Design the tube that joins the shoulder and elbow flanges of a light robot arm.
- Each flange has a spigot 85.8 mm across and 25 long, behind a shoulder 94 mm across. At the right link length the shoulders face each other 223 mm apart.
- Each spigot has a 6 mm hole for one radial dowel, 12.5 mm from its shoulder. Both holes lie on the same side.
- The dowels alone must set length and twist; the shoulders must not.
- Joints are bonded with epoxy.
- Bending: up to 150 N m. It may move the head, 0.7 m beyond, by 1 mm at most.
- Indoor use, visible surface, 100 a year.

Stiffness decides here. Drawn 6061 tube of 92 x 3 mm has a second moment of about 831,000 mm⁴. Under 150 N m its ends tilt by 0.0006 rad to each other, which moves the head 0.4 mm. The stress is 8 MPa, about 25 at the edge of a dowel hole.

The 86 mm bore leaves 0.1 mm all round the spigots for epoxy. Drawn tube can come a few tenths tighter and would then not go on, so an end that measures less is bored to 86 mm, 25 mm deep. At 92 outside, the tube ends 1 mm inside the shoulders' rims.

I saw it to 222 mm, so that 0.5 mm stays open at each shoulder and fills with epoxy. A saw cut is then accurate enough. What has to be exact is the distance between the two 6.02 mm dowel holes, 198 mm, so both are reamed in one jig, each through one wall only. Paint finishes the outside.

CAD program (FreeCAD, mm):

```python
"""Upper arm tube. z runs along it from the axis of the shoulder joint; the flanges' shoulders are at z = 101 and z = 324."""

import FreeCAD as App
import Part
from FreeCAD import Vector

UPPER_ARM = 425
CROSS_PIN = (6, 12)
CROSS_PLAY = 0.02
LINK_FACE = 73
LINK_CONE = 28
LINK_SPIGOT = 25
ARM_TUBE = 92
ARM_WALL = 3
TUBE_GAP = 0.5  # a link's tube ends this far from each shoulder, so that its cross pins alone set the link's length; epoxy fills the gap
FLIP = App.Placement(Vector(0, 0, 0), App.Rotation(Vector(1, 0, 0), 180))
Z_TO_X = App.Rotation(Vector(0, 1, 0), 90)


def rod(d, z0, z1):
    return Part.makeCylinder(d / 2, abs(z1 - z0), Vector(0, 0, min(z0, z1)))


def ring_part(outer, inner, z0, z1):
    return rod(outer, z0, z1).cut(rod(inner, z0, z1))


def cross_pin_place(d, z):
    """The outer end of the dowel that goes through a link's tube into a bonded spigot, z pointing outward."""
    half_turn = App.Placement(Vector(0, 0, 0), App.Rotation(Vector(0, 0, 1), 180))
    return half_turn * App.Placement(Vector(d / 2 - 0.2, 0, z), Z_TO_X)


def cross_hole(place, play=0):
    return rod(CROSS_PIN[0] + play, -CROSS_PIN[1], 1).transformed(place.toMatrix())


FLANGE_PIN = cross_pin_place(ARM_TUBE, LINK_CONE + LINK_SPIGOT / 2)
ARM_TUBE_Z = (LINK_FACE + LINK_CONE + TUBE_GAP, UPPER_ARM - LINK_FACE - LINK_CONE - TUBE_GAP)
LINK_ENDS = [
    App.Placement(Vector(0, 0, LINK_FACE), App.Rotation()),
    App.Placement(Vector(0, 0, UPPER_ARM - LINK_FACE), App.Rotation()) * FLIP,
]
ARM_PINS = [end * FLANGE_PIN for end in LINK_ENDS]

tube = ring_part(ARM_TUBE, ARM_TUBE - 2 * ARM_WALL, *ARM_TUBE_Z)
for place in ARM_PINS:
    tube = tube.cut(cross_hole(place, CROSS_PLAY))

result = tube
Part.show(result)
```
